Robot and table must be electrically apart on a welding cart: the table carries up to 350 A of return current at up to about 100 V, and the robot is earthed. This part lies between the table and the steel block on which the robot is bolted.

- Block: 210 mm square, flat underside. The table below is flat and larger.
- Four M8 screws pass through at the corners of a 170 mm square, centred on the block. Each runs in an insulating bush of 12 mm outside diameter, which reaches 2 mm below the block and must not touch the table.
- Each screw clamps with up to 15 kN.
- The robot must keep its position within 0.1 mm at the tool, so the part may not creep or give noticeably.
- Metal dust and spatter collect round the block's edge.
- 500 a year.

Rubber would insulate, but it would let the arm rock and the screws lose their tension. Phenolic laminate insulates and stays stiff under load, so the part is a flat plate of it, milled to outline.

It is 3 mm thick. The bushes reach 2 mm into it and end 1 mm above the table. Even if each screw's 15 kN spreads over a circle of only 40 mm, less the hole, the pressure is 15,000/1,134 = 13 MPa, which is light for this material.

The plate is 216 mm square and so stands out 3 mm all round the block. Dust at the edge then has to bridge 3 mm across and 3 mm down before it joins block and table. The edge should still be wiped clean. Four 12.5 mm holes on the 170 mm square take the 12 mm bushes with some play, since the plate doesn't locate the robot. The corners are rounded by 3 mm.

CAD program (FreeCAD, mm):

```python
"""Pedestal plate. Insulates the earthed robot from the table, which carries the welding current."""

import FreeCAD as App
import Part
from FreeCAD import Vector

PEDESTAL = 210
PEDESTAL_BOLTS = 170
INSULATION = 3
BUSH_HOLE = 12.5


def drill(shape, places, dia, depth):
    holes = [Part.makeCylinder(dia / 2, depth, p - Vector(0, 0, depth)) for p in places]
    return shape.cut(holes)


def pedestal_bolts(z):
    return [Vector(i * PEDESTAL_BOLTS / 2, j * PEDESTAL_BOLTS / 2, z) for i in (-1, 1) for j in (-1, 1)]


side = PEDESTAL + 6
plate = Part.makeBox(side, side, INSULATION, Vector(-side / 2, -side / 2, 0))
corners = [e for e in plate.Edges if abs(e.CenterOfMass.z - INSULATION / 2) < 1e-6
           and e.BoundBox.ZLength > INSULATION / 2]
plate = plate.makeFillet(3, corners)
plate = drill(plate, pedestal_bolts(INSULATION), BUSH_HOLE, INSULATION)

result = plate
Part.show(result)
```
